During a power cut, a valve actuator is wound by this wheel and a small crank that folds into it. Heights are from the bush flange on which the wheel rests.

- Shaft: 7.3 mm with two flats 5.38 apart, ending at 2.5, with an M3 thread in its end. Torque up to 1.1 N m.
- Crank pivot: 22 mm from the axis, on a 2.5 x 20 mm spring pin. The crank's foot is 6 mm square and centred on the pivot; its flat end stops it upright, and its lower corner toward the wheel's axis is rounded to 3 mm about the pivot so that it can fold.
- The grip is 12.2 mm across and lies 15.5 to 34.5 from the pivot. Folded, it must be easy to pick up.
- A sprung 10 mm flange on the crank needs a flat seat 3.5 mm from the pivot, both upright and folded.
- Cover below: floor at 1 from 8 to 18 mm radius, then rising at 45° to 3. A neighbouring part reaches 5.6 high from 27.9 mm radius, and a dome stands 34 mm away.
- Wet surroundings, bare hands; 5,000 a year.

The wheel is turned from 6061-T6 bar, then milled for the crank and painted, with the slot, socket and pivot hole masked: 0.05 mm of paint on each side would take up all the play of the crank's foot. At 60 mm across it leaves 2.5 mm of rim outside the crank's slot.

The top face is 3.5 mm above the pivot, and the large pocket's end wall is 3.5 mm inward from it. The sprung flange therefore finds its flat seat both upright and folded. For the folded seat, the pocket's two corners at that end are milled to a 3 mm radius, which leaves 11 mm of the end wall flat. The 5.2 mm radius of the other two would leave only 6.6 mm, and the 10 mm flange would catch on the corners 0.29 mm short of the wall. A 6.1 mm slot guides the crank's foot, and its floor, 3.05 mm below the pivot, stops the crank upright.

The pocket is 17 mm wide and 6.3 mm deep below the pivot, which clears the grip by 0.2 mm. The folded grip stands 2.6 mm proud, with 8.5 mm free beyond its end for a fingertip. A sharp top edge would meet the finger there, so the pocket's edge is broken by 0.5 mm all round before painting. Beside the crank, the flange's two seats still reach 3 mm past the pivot's centre, so it sits flat. Undrained, the pocket would hold water 9.8 mm deep around the crank; a 4 mm hole through its floor lets it out, 16 mm from the axis on the side away from the pivot and beyond the end of the folded grip.

The underside is dished: the middle sinks into the cover's recess, while the rim starts at 6 mm and passes the neighbouring part by 0.4 mm.

A 5.5 mm wide socket takes the shaft's flats, with a countersunk M3 hole above. The pivot hole opens to 4 mm outside the pin, so a 20 mm pin is enough.

The model, in CadQuery:

```python
"""Handwheel. The bush flange on which it rests is at z = 108."""

import cadquery as cq

CLEAR = {3: 3.4, 4: 4.5, 6: 6.6}
SINK = {3: 6.8, 4: 9}
WHEEL_R, WHEEL_TOP, WHEEL_RIM, WELL_Z = 30, 122.5, 8.5, 109
HUB_WELL_Z = 107
CRANK_R = 22
CRANK_Z = 119
KNUCKLE = 6
CRANK_SEAT = 3.5
CRANK_PIVOT, CRANK_PIVOT_L, PIVOT_MOUTH = 2.5, 20, 4
HAND_Z = 110.5
HAND_FLATS = 5.5
WHEEL_HUB_Z = HUB_WELL_Z + 1

WHEEL_PROFILE = [(0, WHEEL_HUB_Z), (7, WHEEL_HUB_Z), (7, WELL_Z + 0.4), (15, WELL_Z + 0.4), (WHEEL_R - 3, WHEEL_TOP - WHEEL_RIM),
                 (WHEEL_R, WHEEL_TOP - WHEEL_RIM), (WHEEL_R, WHEEL_TOP), (0, WHEEL_TOP)]
WHEEL_EDGE, WHEEL_SOCKET = 1.2, (-4.7, 4.7, HAND_FLATS, 1.6, 1.6)
# from, to, width, corners at the first and second end, floor; the 3 mm corners clear the folded crank's flange
WHEEL_POCKETS = [(-21, CRANK_R - CRANK_SEAT, 17, 5.2, 3, CRANK_Z - 6.3), (10, CRANK_R + 5.5, KNUCKLE + 0.1, 1.6, 1.6, CRANK_Z - 3.05)]
POCKET_EDGE, DRAIN_R, DRAIN_D = 0.5, 16, 4  # broken edge for the fingers; drain hole on the side away from the pivot


def pocket(x0, x1, width, corner, end_corner, z0, z1):
    return (
        cq.Workplane("XY", origin=((x0 + x1) / 2, 0, z0))
        .box(x1 - x0, width, z1 - z0, centered=(True, True, False))
        .edges("|Z and <X")
        .fillet(corner)
        .edges("|Z and >X")
        .fillet(end_corner)
    )


wheel = (
    cq.Workplane("XZ")
    .polyline(WHEEL_PROFILE)
    .close()
    .revolve(360, (0, 0, 0), (0, 1, 0))
    .edges(cq.selectors.RadiusNthSelector(-1))
    .fillet(WHEEL_EDGE)
)
for *size, floor in WHEEL_POCKETS:
    wheel = wheel.cut(pocket(*size, floor, WHEEL_TOP))
wheel = wheel.faces(">Z").edges("<X").chamfer(POCKET_EDGE)  # from the fingertip's end it runs on round the large pocket
drain = cq.Workplane("XY", origin=(-DRAIN_R, 0, WHEEL_HUB_Z)).circle(DRAIN_D / 2).extrude(WHEEL_TOP - WHEEL_HUB_Z)
wheel = wheel.cut(drain)
wheel = wheel.cut(pocket(*WHEEL_SOCKET, HUB_WELL_Z, HAND_Z))
wheel = (
    wheel.copyWorkplane(cq.Workplane("XY", origin=(0, 0, WHEEL_POCKETS[0][-1])))
    .cskHole(CLEAR[3], SINK[3], 90)
)

pivot = cq.Workplane("XZ").center(CRANK_R, CRANK_Z).circle(CRANK_PIVOT / 2).extrude(WHEEL_R, both=True)
wheel = wheel.cut(pivot)
for side in (-1, 1):
    mouth = (
        cq.Workplane("XZ")
        .workplane(offset=side * CRANK_PIVOT_L / 2)
        .center(CRANK_R, CRANK_Z)
        .circle(PIVOT_MOUTH / 2)
        .extrude(side * (WHEEL_R - CRANK_PIVOT_L / 2))
    )
    wheel = wheel.cut(mouth)

result = wheel
```
